A six-armed drone needs a deck that closes its body and carries two batteries, 3.9 kg together, at up to 2 g. Millimetres from the centre; arms every 60° from +x.

- Arm roots: M3 at radii 138, 152, 166 and 180, each 13.5 to either side; heads 46 wide begin at radius 186.3. Each arm pushes inward with up to 1,270 N.
- Between arms: M3 spacers at radius 156; 1.5 thick panels at radius 168, with 12 wide tabs 40 to either side.
- Power sockets: bodies 18 × 38 at (±98, −25), M3 24 before and behind.
- Masts: M3 at (±143, 0), (±161, 0); 10 mm grommets at (±152, 25).
- Canopy hinges: M3 at (±30, −109), (±48, −109).
- Two 20 × 1.2 straps pass down at x = ±74.6, y = ±58.
- Boards below must lift out: a hexagon 116 across flats, corners along y, at the centre; and 72 × 48 at (0, 98).
- 200 a year.

Access decides this plate's shape. The hexagonal board measures 116 × 134 mm, so the hatch is 122 × 140. An 80 mm wide tail runs back to y = 113 for the 72 mm board, which reaches y = 122 and is moved 12 mm forward as it is lifted out, to clear the edge by 3 mm. A band of about 60 mm remains behind the tail and 103 mm in front of the hatch, to carry the arms' push round the opening.

The sheet is 2 mm aluminium 6061-T6, laser cut. Eight M3 screws share an arm's 1,270 N: 159 / (3 × 2) = 26 MPa of bearing.

The strap slots are 24 × 3 mm and leave 12 mm of metal beside the hatch. The socket windows have 0.2 mm of play all round. Outline, hatch, windows and strap slots are chamfered 0.3 mm on both faces, because straps, leads and hands rub there. The hatch's corners have a 4 mm radius.

CAD program (CadQuery, mm):

```python
"""Upper plate."""

import math
import cadquery as cq

CLEAR = {2: 2.4, 3: 3.4, 4: 4.5, 5: 5.3}
ARMS = range(6)
ARM_STEP = 60
ARM_Z = 360
HINGE_R = 200  # the outer face of an arm's root
PLATE_T, BODY_GAP = 2, 36
PLATE_R, PLATE_SEAT = 186, 46  # to an arm's edge; its width
PLATE_BREAK = 0.3  # chamfer on the edges that a hand, lead or strap meets
CEILING_Z = ARM_Z + BODY_GAP / 2
DECK_Z = CEILING_Z + PLATE_T
SIDES = [ARM_STEP * k + ARM_STEP / 2 for k in ARMS]
SPACER_R = 156
PANEL_R = 168
PANEL_T = 1.5
TAB_X = 40
TAB_L = 12
TAB_PLAY = 0.2
HATCH, HATCH_TAIL, HATCH_R = (122, 140), (80, 113), 4  # both boards come out through it
ROOT_ROW = 13.5
ROOT_TOP_X = (-62, -48, -34, -20)
SEAL_GAP = 2
CANOPY_Z = DECK_Z + SEAL_GAP
SHOULDER_H = 70
CANOPY_NOSE = (120, 113, 97)  # at the rim, the shoulder and the top
NOSE_LEAN = math.degrees(math.atan2(CANOPY_NOSE[0] - CANOPY_NOSE[1], SHOULDER_H))
LEAF_X = 39
LEAF_KNUCKLE = 4
LEAF_HOLES = (9, 13)
CANOPY_AXIS = (0, -CANOPY_NOSE[0] - LEAF_KNUCKLE / 2 / math.cos(math.radians(NOSE_LEAN)), CANOPY_Z)
MAST_X = 152
MAST_SCREW = 9
MAST_LEAD_Y, MAST_GROMMET = 25, (10, 2.6)  # the receiver's plug passes the hole
PACK = (74, 180, 65)
BELT_Y, BELT_W, BELT_T = 58, 20, 1.2
BELT_SLOT = (BELT_W + 4, 3)
POWER_AT = (98, -25)
POWER_BODY = (18, 38)
POWER_SCREW = 24
SIGNS = (1, -1)


def polar(r, angle, aside=0):
    c, s = math.cos(math.radians(angle)), math.sin(math.radians(angle))
    return (r * c - aside * s, r * s + aside * c)


def root_holes(rows):
    return [polar(HINGE_R + x, ARM_STEP * k, s * ROOT_ROW) for k in ARMS for x in rows for s in SIGNS]


SPACERS = [polar(SPACER_R, a) for a in SIDES]
MAST_SCREWS = [(s * MAST_X + t * MAST_SCREW, 0) for s in SIGNS for t in SIGNS]
POWER_SCREWS = [(s * POWER_AT[0], POWER_AT[1] + t * POWER_SCREW) for s in SIGNS for t in SIGNS]
LEAF_SCREWS = [(s * LEAF_X + t * LEAF_HOLES[0], CANOPY_AXIS[1] + LEAF_HOLES[1]) for s in SIGNS for t in SIGNS]
UPPER_HOLES = {CLEAR[3]: root_holes(ROOT_TOP_X) + SPACERS + MAST_SCREWS + POWER_SCREWS + LEAF_SCREWS, MAST_GROMMET[0]: [(s * MAST_X, MAST_LEAD_Y) for s in SIGNS]}

hatch = (
    cq.Workplane("XY")
    .rect(*HATCH)
    .extrude(PLATE_T)
    .union(cq.Workplane("XY").center(0, HATCH_TAIL[1] / 2).rect(*HATCH_TAIL).extrude(PLATE_T))
    .edges("|Z")
    .fillet(HATCH_R)
)

sockets = (
    cq.Workplane("XY")
    .pushPoints([(s * POWER_AT[0], POWER_AT[1]) for s in SIGNS])
    .rect(POWER_BODY[0] + 0.4, POWER_BODY[1] + 0.4)
    .extrude(PLATE_T)
    .edges("|Z")
    .fillet(2)
)

plate = (
    cq.Workplane("XY")
    .polyline([polar(PLATE_R, ARM_STEP * k, s * PLATE_SEAT / 2) for k in ARMS for s in (-1, 1)])
    .close()
    .extrude(PLATE_T)
    .edges("|Z")
    .fillet(3)
    .cut(hatch)
    .cut(sockets)
    .rarray(2 * PACK[0] + BELT_T, 2 * BELT_Y, 2, 2)
    .slot2D(*BELT_SLOT, 90)
    .cutThruAll()
)

# On both faces: the outline, the hatch, the sockets' windows and the straps' slots.
plate = plate.faces("|Z").edges().chamfer(PLATE_BREAK)

for a in SIDES:
    plate = (
        plate.pushPoints([polar(PANEL_R, a, s * TAB_X) for s in SIGNS])
        .slot2D(TAB_L + PANEL_T + TAB_PLAY, PANEL_T + TAB_PLAY, a + 90)
        .cutThruAll()
    )

for d, places in UPPER_HOLES.items():
    plate = plate.pushPoints(places).circle(d / 2).cutThruAll()

result = plate
```
